The firebox of an outdoor grill has a double wall with a door opening through it. The gap between the walls must be closed all round the opening, to keep smoke and ash out of it and to hold the walls apart.

- Two identical pieces line each opening and there are two openings, so 1,200 pieces a year.
- From the opening's centre, the outer wall's cut-out is 484 mm wide and 302 mm high.
- The inner wall's cut-out is 422 × 240 mm on the same centre. A door seal, 472 × 290 mm outside, lies on the inner wall and must stay uncovered.
- The facing surfaces of the walls are 24 mm apart.
- Both walls are 3 mm mild steel, and the pieces are welded to both.
- The place is hot, and greasy smoke passes close by.

Two equal pieces can close a rectangle if each is an L that covers one long and one short side. The second is the first turned half a turn. An L needs one bend, while a closed ring needs three or four.

I cut a 24 mm strip of 2 mm mild steel, the depth of the gap, so the piece also sets the distance between the walls. The inside radius is 2 mm, one thickness.

The long leg measures 488 mm outside, which puts the inner faces flush with the 484 × 302 mm cut-out and leaves the seal clear. The short leg stops 0.3 mm before the other piece's long leg, a gap that a weld bridges. Paint follows welding.

CAD program (CadQuery, mm):

```python
"""Door jamb. Two of these close the double wall round a door, and space the liner."""

import cadquery as cq

THIN = 2
SHEET = 3
SEAM = 0.3
BOX_D = 590
LINER_Y = 265
DOOR_W = 462
DOOR_H = 280
DOOR_GAP = 11
JAMB_D = BOX_D / 2 - LINER_Y - 2 * SHEET

x, y = DOOR_W / 2 + DOOR_GAP + THIN, DOOR_H / 2 + DOOR_GAP + THIN

# Section of a folded sheet, by its outside, counter-clockwise. The inside radius is one thickness.
jamb = (
    cq.Workplane("XY")
    .moveTo(-x, -y)
    .lineTo(x - 2 * THIN, -y)
    .tangentArcPoint((x, -y + 2 * THIN), relative=False)
    .lineTo(x, y - THIN - SEAM)
    .lineTo(x - THIN, y - THIN - SEAM)
    .lineTo(x - THIN, -y + 2 * THIN)
    .tangentArcPoint((x - 2 * THIN, -y + THIN), relative=False)
    .lineTo(-x, -y + THIN)
    .close()
    .extrude(-JAMB_D)
)

result = jamb
```
